Please design the piece that presses on the stem packing of a valve. A flat flange above pulls it down, and it is pulled down further as the packing wears.

Heights are from the top of the new packing once it is pressed down, from 72 mm to 60 mm. The packing fills a stuffing box of 68 mm bore round a 48 mm stem. The box stays at 68 mm up to height 14, then opens as a funnel and ends at about 18. The flange's underside lies at 39, with a 51 mm hole for the stem. Allow at least 10 mm of take-up.

The flange presses with up to 30 kN. The stem slides 104 mm through the sleeve, and its surface must not be scored. The packing runs hot, in steam service up to 350 °C. 300 pieces a year.

Scoring the stem is the main risk, so the clearances are unequal: 0.15 mm all round in the box and 0.25 mm round the stem. If the sleeve shifts sideways, it touches the box before it reaches a centred stem.

It is turned from 13Cr stainless bar, which will not rust fast in a hot, damp box. The body is 67.7 mm outside and 48.5 mm inside. At 30 kN it sees 30,000 / 1,750 = 17 MPa, so strength does not settle the wall; the box and the stem do.

A 78 mm collar, 8 mm high, gives the flange a wide seat. Its underside is 31 mm above the packing, about 13 mm clear of the box, and that gap is the take-up. The total length is 39 mm, with 14 mm of it guided in the box once the new packing is pressed down. On loose packing, 12 mm higher, only 2 mm of it is in the 68 mm bore, and 1 mm of that is chamfer, so the flange must be kept level as it is first pulled down. The ends are chamfered 1 mm.

CAD program (CadQuery, mm):

```python
"""Gland sleeve."""

import cadquery as cq

BOX_BORE = 68
STEM_D = 48
BUSH_BORE = STEM_D + 0.5
SLEEVE_H, SLEEVE_COLLAR_D, SLEEVE_COLLAR_H = 39, 78, 8

sleeve = (
    cq.Workplane("XY")
    .circle(BOX_BORE / 2 - 0.15)
    .extrude(SLEEVE_H)
    .faces(">Z")
    .workplane()
    .circle(SLEEVE_COLLAR_D / 2)
    .extrude(-SLEEVE_COLLAR_H)
    .faces(">Z")
    .workplane()
    .hole(BUSH_BORE)
    .faces("<Z or >Z")
    .edges()
    .chamfer(1)
)

result = sleeve
```
